This piston is the hammer of a hydraulic rock drill: it strikes a 40 mm shank end with 300 J, about 96 times a second, on 210 bar oil. Positions run forward from the cylinder's rear face. The bore is 56 mm, between a 42 mm bronze guide that ends at 30 and a 50 mm one that begins at 185; from 174 on it is 56.2, a cushion that stops the piston when no rock holds the shank back. Grooves lie at 33 to 51 (rear chamber, switched), 97 to 115 (return), 147 to 155 (pilot) and 160 to 174 (front chamber, always under pressure). The blow falls at 260, and the piston turns back after 25 mm. At the blow the pilot groove must be open to return; after 9 mm of return travel it must meet front pressure. The finishing lathe takes 300 mm. Yearly need: 36.

Energy comes from the difference of two ring areas. A 42 mm tail leaves 1,078 mm² behind the 56 mm lands, and a 50 mm nose leaves 499 in front. At 21 N/mm² that is 12.2 kN, and over 25 mm it gives 300 J.

The front land runs from 152 to 164 at the blow. Its rear edge leaves 5 mm of the pilot groove open to return through the 48 mm waist. After 9 mm of travel its front edge reaches 155 and lets front pressure in. The rear land, 65 to 95, keeps the rear chamber apart from return.

The piston is 297 mm long, to suit the lathe, and weighs about 4.2 kg. It therefore strikes at √(2 × 300 / 4.2) = 12 m/s. The nose tapers to 40 mm over its last 2 mm, to match the shank.

16MnCr5 is turned, case-hardened and ground: a hard skin for the guides and the blow, over a tough core. Lands, tail and nose have 0.05 mm of play.

The four inner corners, at 65, 95, 152 and 164, each have a smooth 2 mm radius. Each blow sends a wave of some 190 N/mm² through the nose, about 350,000 times an hour, and a hardened skin cracks from sharp corners. The radii leave the lands' edges where they are, and clear both guides over the 25 mm stroke.

With the oil off, the piston can slide on until a land meets a guide. There the radii at 65 and 164 would wedge in the mouth of the guide's bore, which has a 0.5 mm chamfer. The guides' designer is therefore asked for a 2 mm chamfer at the inner end of both bores.

CAD program (CadQuery, mm):

```python
"""Impact piston."""

import cadquery as cq

DRILL_STACK = dict(back=0, tail=60, cylinder=220, damper=435, cover=560, gears=590, front=650, flushing=680, end=850)
SHANK_TAIL = 40
PISTON_X = 183
PISTON_LENGTH = 297
PISTON_D = 56
TAIL_D = 42
NOSE_D = 50
WAIST_D = 48
PISTON_PLAY = 0.05
PISTON_LANDS = ((65, 95), (152, 164))
CORNER_R = 2  # at the foot of each land's faces, against fatigue cracks

tail, land, nose = ((d - PISTON_PLAY) / 2 for d in (TAIL_D, PISTON_D, NOSE_D))
(rear, waist), (neck, front), start = *PISTON_LANDS, PISTON_X - DRILL_STACK["cylinder"]
end = start + PISTON_LENGTH

result = (
    cq.Workplane("XZ")
    .polyline([
        (0, start), (tail - 1, start), (tail, start + 1), (tail, rear),
        (land, rear), (land, waist), (WAIST_D / 2, waist),
        (WAIST_D / 2, neck), (land, neck), (land, front),
        (nose, front), (nose, end - 2), (SHANK_TAIL / 2, end), (0, end),
    ])
    .close()
    .revolve(360, (0, 0), (0, 1))
    .edges("%CIRCLE")
    .filter(lambda e: rear - 1 < e.Center().z < front + 1 and e.radius() < land - 1)
    .fillet(CORNER_R)
)
```
